Laboratory staff load samples on this tray and push it into an autosampler, where a needle must find each well. It slides on a flat plane (z = 0) between rails 154.6 mm apart and 10 mm high, which begin 183 mm ahead of two rear stops. From its left side and the stops, the centres of two plates, 127.76 × 85.48 mm, lie at x 68, y 47 and 141; ten vials, Ø11.6 × 32 mm, stand at x 143 from y 13 at 18 mm pitch. All rest at z 5.5. A magnet Ø8 × 2 in the tray, at x 143, z 9, faces one like it fixed behind the stops' faces, and the pair draws the tray home; 0.3 mm stays between them. Nothing may rise above the lower plates' tops at z 19.9 except the samples. A door closes 204 mm ahead of the stops, and at the front there is room to x 159. It must not go in backwards. 1,500 a year.

Wells must stay where the needle expects them, and spilt solvent is certain, so I choose moulded PBT with 30 % glass. The tray is 154 × 193 mm and slides on three runners 2.5 mm wide. Each plate sits between four corners with 0.4 mm of play a side; above 2.5 mm their faces lean back 30° and lead the plate in. Vials stand in sleeves 14 mm high that taper from 12.3 to 12.0 mm. The front wall rises to z 19.5 as a handle, with a finger arch about 41 mm wide below it. Its right end stands 4 mm past the tray's side: ahead of the rails it is free, but turned round it runs into one. Openings under the plates lighten the floor, and a rear block takes the magnet.

The model, in build123d:

```python
"""Tray, drawn where it stands in the autosampler: the plane it slides on is at z 18.5, its left side at x -148 and the stops at y 214; its front looks toward -y."""

import math
from build123d import *

WALL = 2.5
RIB_DRAFT = 0.6
SHUT_OFF = 3
FLOOR = 16
PLATE_L = 127.76
PLATE_W = 85.48
PLATE_X, PLATE_YS, PLATE_SEAT = -80, (73, 167), 24
TRAY_LEFT, TRAY_RIGHT, TRAY_FRONT, TRAY_REAR, TRAY_WALL, TRAY_TOP = -148, 6, 21, 214, 28, 38
HANDLE_X, HANDLE_W, TRAY_KEY = -38, 48, 4  # the handle stands out past the right side, so the tray goes in one way only
NEST_PLAY, NEST_H, NEST_UPRIGHT, NEST_RAMP, NEST_CORNER = 0.4, 6, 2.5, 30, 28
TRAY_BOTTOM = FLOOR + WALL
MAGNET_D, MAGNET_T, MAGNET_X, MAGNET_Z, MAGNET_GAP = 8, 2, -5, 27.5, 0.3  # face to face, they draw the tray against its stop
VIAL_D = 11.6
VIAL_X = -5
VIAL_PITCH = 18
VIALS = [(VIAL_X, 39 + k * VIAL_PITCH) for k in range(10)]


def rect(left, right, low, high, radius=0):
    with BuildSketch() as sketch:
        with Locations(((left + right) / 2, (low + high) / 2)):
            RectangleRounded(abs(right - left), abs(high - low), radius) if radius else Rectangle(abs(right - left), abs(high - low))
    return sketch.sketch


def rects(width, height, points, radius=0):
    return Sketch([rect(a - width / 2, a + width / 2, b - height / 2, b + height / 2, radius).face() for a, b in points])


def discs(diameter, points=((0, 0),)):
    with BuildSketch() as sketch:
        with Locations(*points):
            Circle(diameter / 2)
    return sketch.sketch


def shifted(points, by):
    return [(a + by[0], b + by[1]) for a, b in points]


def prism(sketch, start, end, draft=0, along="z"):
    """A sketch drawn along x, y or z, whose own axes are the other two; with draft it narrows toward its end."""
    plane = {"x": Plane.YZ.offset(start), "y": Plane.XZ.offset(-start), "z": Plane.XY.offset(start)}[along]
    way = Vector(*((end - start) * (axis == along) for axis in "xyz"))
    solids = []
    for face in sketch.faces():
        if draft:
            small = face.outer_wire().offset_2d(-abs(end - start) * math.tan(math.radians(draft)), kind=Kind.INTERSECTION)
            solids.append(Solid.make_loft([plane * face.outer_wire(), Pos(way) * (plane * small)], ruled=True))
        else:
            solids.append(Solid.extrude(plane * face, way))
    return solids


def pad(sketch, start, end, draft=0, along="z"):
    add(prism(sketch, start, end, draft, along))


def pocket(sketch, start, end, draft=0, along="z"):
    add(prism(sketch, start, end, draft, along), mode=Mode.SUBTRACT)


def magnet_holder(face, way, root):
    """A block behind a face, with a notch into which a magnet is bonded from above."""
    top, back = MAGNET_Z + MAGNET_D / 2 + 1, face + way * (MAGNET_T + MAGNET_GAP / 2 + 0.1)
    pad(rect(MAGNET_X - 6.5, MAGNET_X + 6.5, face, face + way * 4.5), root, top, RIB_DRAFT)
    pocket(rect(MAGNET_X - MAGNET_D / 2 - 0.15, MAGNET_X + MAGNET_D / 2 + 0.15, face - way, back), top, MAGNET_Z - MAGNET_D / 2, RIB_DRAFT)


def tray_arch():
    """The finger hold in the tray's front."""
    with BuildPart() as arch:
        pad(rect(HANDLE_X - HANDLE_W, HANDLE_X + HANDLE_W, TRAY_FRONT - 1.5, TRAY_FRONT + WALL + 1), TRAY_BOTTOM, TRAY_TOP, SHUT_OFF)
        add(prism(discs(HANDLE_W, [(HANDLE_X, TRAY_TOP - 5 - HANDLE_W / 2)]), 0, TRAY_REAR, along="y"), mode=Mode.INTERSECT)
    return arch.part


under, middle = PLATE_SEAT - WALL, (TRAY_LEFT + TRAY_RIGHT) / 2
length, width, nest_top = PLATE_L + 2 * NEST_PLAY, PLATE_W + 2 * NEST_PLAY, PLATE_SEAT + NEST_H
ramp = (NEST_H - NEST_UPRIGHT) * math.tan(math.radians(NEST_RAMP))
with BuildPart() as tray:
    pad(rect(TRAY_LEFT, TRAY_RIGHT, TRAY_FRONT, TRAY_REAR, 3), under, TRAY_WALL, RIB_DRAFT)
    pocket(rect(TRAY_LEFT + 2.2, TRAY_RIGHT - 2.2, TRAY_FRONT + WALL - 0.2, TRAY_REAR - 2.2, 1.5), TRAY_WALL, PLATE_SEAT, RIB_DRAFT)
    pad(rect(HANDLE_X - HANDLE_W / 2, TRAY_RIGHT + TRAY_KEY, TRAY_FRONT, TRAY_FRONT + WALL), under, TRAY_TOP, RIB_DRAFT)
    pad(rects(WALL, TRAY_REAR - TRAY_FRONT - 8, [(x, (TRAY_FRONT + TRAY_REAR) / 2) for x in (TRAY_LEFT + 6, middle, TRAY_RIGHT - 4)]), under, TRAY_BOTTOM)  # runners
    for y in PLATE_YS:  # nests for two microplates: four corners, with ramps that lead the plate in
        corners = [(PLATE_X + a * (length + 6 - NEST_CORNER) / 2, y + b * (width + 6 - NEST_CORNER) / 2) for a in (-1, 1) for b in (-1, 1)]
        pad(rects(NEST_CORNER, NEST_CORNER, corners[:2] + shifted(corners[2:], (1.2, 0))), PLATE_SEAT, nest_top, RIB_DRAFT)  # the right ones run into the vials' sleeves
        pocket(rects(length, width, [(PLATE_X, y)]), nest_top, PLATE_SEAT)
        pocket(rects(length + 2 * ramp, width + 2 * ramp, [(PLATE_X, y)]), nest_top, PLATE_SEAT + NEST_UPRIGHT, NEST_RAMP)
        pocket(rects(100, 60, [(PLATE_X, y)], 8) - rects(10, 70, [(middle, y)]), under, PLATE_SEAT)
    pad(discs(VIAL_D + 3.6, VIALS), PLATE_SEAT, TRAY_TOP, RIB_DRAFT)
    pocket(discs(VIAL_D + 0.7, VIALS), TRAY_TOP, PLATE_SEAT, RIB_DRAFT)
    magnet_holder(TRAY_REAR, -1, under)
    add(tray_arch(), mode=Mode.SUBTRACT)

result = tray.part
```
